On a garden cart the tongue steers both front wheels through one link. Please design that link.

Use the middle pivot as origin, with x forward and z = 0 at the link's underside.
- Three M8 pivot bolts in a row: the tongue's at y = 0 and the steering arms' at y = ±105. The washers on the steering arms carry the link at z = 0.
- The tongue's underside is at z = 4.9, and it turns on a 12 mm sleeve that stands on the link.
- The arms are 70 mm long and turn about kingpins that lie at x = -70 when the wheels are straight.
- A fixed cross plate joins the kingpins. Its straight front edge is 18 mm ahead of their line, and it fills z = 1.4 to 4.4.

Steering must stop at 40° each way, and this link has to provide the stop. A kerb against one wheel puts about 1,300 N along it. It gets wet and muddy. 100,000 a year.

I use a flat bar of 4 mm S235, 26 mm wide. It leaves 0.9 mm under the tongue and overlaps the cross plate's edge by 2.6 mm in height, so the bar itself can be the stop.

As the arms swing, the bar stays parallel to the cross plate and moves towards it. At 40° the line of pivots is 70 × cos 40° = 53.6 mm ahead of the kingpins, which is 35.6 mm from the plate's edge. A rounded lobe, 16 mm wide, therefore reaches 35.6 mm back from the middle pivot. It touches at the same angle on both sides.

The three holes are 8.5 mm, for free movement on M8 bolts after coating. Across a hole the section is 17.5 × 4 mm, so 1,300 N gives 19 MPa. Outline and holes are cut in one stroke of a compound die, which keeps the pivot spacing true.

The model, in CadQuery:

```python
"""Tie bar."""

from math import cos, radians
import cadquery as cq

STEER = 40
PIVOT_HOLE = 8.5
PLATE = 4
KINGPIN_Y = 105
ARM_L = 70
LINK_W = 26
CROSS_PLATE_W = 36
LOBE, LOBE_R = ARM_L * cos(radians(STEER)) - CROSS_PLATE_W / 2, 8  # meets the cross plate at full lock

lobe = (
    cq.Workplane("XY")
    .center((LOBE_R - LOBE) / 2, 0)
    .slot2D(LOBE + LOBE_R, 2 * LOBE_R)
    .extrude(PLATE)
)

bar = (
    cq.Workplane("XY")
    .slot2D(2 * KINGPIN_Y + LINK_W, LINK_W, 90)
    .extrude(PLATE)
    .union(lobe)
    .edges("|Z")
    .edges(
        cq.selectors.BoxSelector(
            (-LINK_W / 2 - 1, -LOBE_R - 1, 0),
            (-LINK_W / 2 + 1, LOBE_R + 1, PLATE),
        )
    )
    .fillet(LOBE_R)
    .faces(">Z")
    .workplane(origin=(0, 0, 0))
    .pushPoints([(0, -KINGPIN_Y), (0, 0), (0, KINGPIN_Y)])
    .hole(PIVOT_HOLE)
)

result = bar
```
